Keep an aluminium piston off the wall of its steel barrel: that is this part's whole job. The barrel's bore is 32 mm, honed and greased. The piston is 31 mm across, with a seat of 28.9 mm diameter and 7.2 mm width round its middle. The middle 4.2 mm of that seat is open over a ring magnet of 28 mm diameter, which leaves a land of 1.5 mm at each edge. The piston comes in two halves that join at the middle of the seat, so the part needn't be stretched over anything.

A weight hung on the rod's end presses the piston sideways with up to 86 N while it slides at up to 1 m/s. Lip seals on both sides hold the air, so this part needn't seal. It must not jam anywhere between -20 and 80 °C. Quantity: 5,000 a year.

Side load is light: 86 N on 32 x 7 mm is about 0.4 MPa. Inside, the seat's two chamfered lands bear on only about 2.2 mm of the ring's width, which makes 1.4 MPa: still little for PA6. A moulded ring of PA6 carries it and won't score the bore.

The ring is 7 mm wide, 29 mm inside and 31.9 mm outside, so it has 0.1 mm of play in the barrel and, with the draft, about 0.14 mm on the seat's lands. The metal piston stays clear of the wall.

Heat and damp are the risks. Over 60 °C, a ring with a 96 mm mean circumference grows by about 0.5 mm. PA6 also takes up water: in room air at 50% humidity it grows by some 0.8%, another 0.8 mm. A split of about 2 mm takes up these 1.3 mm, so the ring doesn't jam in the bore. Soaked through, it would grow by some 2.5%, or 2.4 mm, and close the split, so the cylinder must be fed dried air. As it needn't seal, a plain straight split will do.

The mould parts at mid-width. Both faces have 0.5° of draft from there, inside and out, which leaves a slight crown to run on. Chamfers of 0.3 mm on the outer edges keep them from scraping off the grease.

The model, in FreeCAD:

```python
"""Guide ring."""

import math
import FreeCAD as App
import Part
from FreeCAD import Vector

BORE = 32
LEAD = 0.3
GUIDE_BORE, GUIDE_W, GUIDE_SPLIT, GUIDE_PLAY = 29, 7, 2, 0.1
DRAFT = 0.5
SPLIT_DRAFT = 1


def half_section(*corners):
    """Half of a round piece's section, from its corners as (diameter, z)."""
    points = [Vector(d / 2, 0, z) for d, z in corners]
    return Part.Face(Part.makePolygon(points + points[:1]))


def circle_at(piece, d, z):
    """The round edge of that diameter at that height."""
    return [e for e in piece.Edges if isinstance(e.Curve, Part.Circle)
            and abs(2 * e.Curve.Radius - d) < 1e-3 and abs(e.Curve.Center.z - z) < 1e-3]


def taper(length, degrees):
    """What a cone of that half angle gains in diameter."""
    return 2 * length * math.tan(math.radians(degrees))


running, end, lean = BORE - GUIDE_PLAY, GUIDE_W / 2, taper(GUIDE_W / 2, DRAFT)
ring = half_section(
    (GUIDE_BORE + lean, -end), (running - lean, -end), (running, 0), (running - lean, end), (GUIDE_BORE + lean, end), (GUIDE_BORE, 0)
).revolve(Vector(0, 0, 0), Vector(0, 0, 1), 360)
ring = ring.makeChamfer(LEAD, circle_at(ring, running - lean, -end) + circle_at(ring, running - lean, end))

# The split, with draft from the crown
crown = GUIDE_SPLIT - taper(end, SPLIT_DRAFT)
split = half_section(
    (-GUIDE_SPLIT, -end), (GUIDE_SPLIT, -end), (crown, 0), (GUIDE_SPLIT, end), (-GUIDE_SPLIT, end), (-crown, 0)
).extrude(Vector(0, BORE, 0))
ring = ring.cut(split)

result = ring
Part.show(result)
```
